At each end of a dredging auger, a metal face seal (56 x 70 x 22 mm) keeps silt and 1 bar of water out of an oil-filled bearing. This collar turns with the shaft at up to 100 r/min and carries the turning half of the seal: an iron ring on a rubber ring of 6.5 mm cord, which needs a ramp of 10 degrees. Take the seal's lapped faces as zero and count toward the auger. The shaft has a 44.04 mm land and a 59 mm shoulder at 15 mm; the bearing's inner ring starts 12 mm or more the other way. The fixed housing ends at 5 mm with an 84 mm recess, and behind that has a similar pocket, whose mouth must stay 2.5 mm from this one. Water must not creep along the shaft. 120 a year.

Shaft and pocket must run true to each other, so the collar is a turned ring, made from S355 bar with its pocket. A 44 mm bore on the 44.04 mm land holds it by press fit, pushed home against the shoulder at 15 mm.

The pocket opens at 74 mm diameter, narrows along the 10 degree ramp and ends at 12 mm, which leaves a 3 mm floor. Its mouth lies 1.25 mm from the lapped faces, half of the gap required.

The outside is 82 mm across and reaches 3.75 mm into the housing, so that silt has to turn a corner before it meets the seal. Inside, a sleeve of 51 mm passes through the iron rings' 56 mm bore and extends 7 mm past the lapped faces. It lengthens the press fit and still ends 5 mm short of the bearing.

A groove of 47.1 mm in the bore takes an O-ring of 2 mm cord, squeezed by about a quarter, against water along the shaft.

CAD program (CadQuery, mm):

```python
"""Seal collar."""

from math import radians, tan
import cadquery as cq

SEAL_GAP = 2.5
SEAL_RAMP = 10
COLLAR_O_RING = (3.1, 7, 2.65)
GUARD_D = 82
GUARD_Y = 290
AUGER_SEAL, AUGER_SEAL_Y = (56, 70, 22), 305  # a metal face seal in oil, for 3 bar
STUB_LAND = 44
STUB_SLEEVE_D = 51
STUB_SLEEVE_L = 7


def groove(face, d, start, width):
    return [(face, start), (d, start), (d, start + width), (face, start + width)]


def turned(*corners):
    """A turned piece from the corners (diameter, z) of its half section."""
    points = [(d / 2, z) for d, z in corners]
    return cq.Workplane("XZ").polyline(points).close().revolve(360, (0, 0, 0), (0, 1, 0))


def seal_depth(seal):
    """From the plane of a face seal's lapped faces to the floor of either pocket."""
    return seal[2] / 2 + 1


def seal_pocket(seal, plane=0, way=1):
    """Corners of the pocket for one half of a face seal: its mouth, the end of its ramp, and its floor."""
    mouth, floor = seal[1] + 4, seal_depth(seal)
    end = mouth - 2 * (floor - 2 - SEAL_GAP / 2) * tan(radians(SEAL_RAMP))
    return [(mouth, plane + way * SEAL_GAP / 2), (end, plane + way * (floor - 2)), (end - 4, plane + way * floor)]


seal = AUGER_SEAL
d = GUARD_D
back = AUGER_SEAL_Y - GUARD_Y
bore = STUB_LAND
sleeve_d = STUB_SLEEVE_D
sleeve_l = STUB_SLEEVE_L

larger, start, width = COLLAR_O_RING

collar = turned(
    (bore, -sleeve_l),
    (sleeve_d, -sleeve_l),
    (sleeve_d, seal_depth(seal)),
    *seal_pocket(seal)[::-1],
    (d, SEAL_GAP / 2),
    (d, back),
    (bore, back),
    *groove(bore, bore + larger, start, width)[::-1],
)

result = (
    collar
    # both edges of the sleeve's end
    .faces("<Z").edges("%CIRCLE").chamfer(0.5)
    # the rim around the seal pocket
    .edges("%CIRCLE").edges(cq.selectors.RadiusNthSelector(-1)).edges("<Z").chamfer(0.5)
    # the back: outside, then bore
    .faces(">Z").edges("%CIRCLE").edges(cq.selectors.RadiusNthSelector(-1)).chamfer(1)
    .faces(">Z").edges("%CIRCLE").edges(cq.selectors.RadiusNthSelector(0)).chamfer(0.5)
)
```
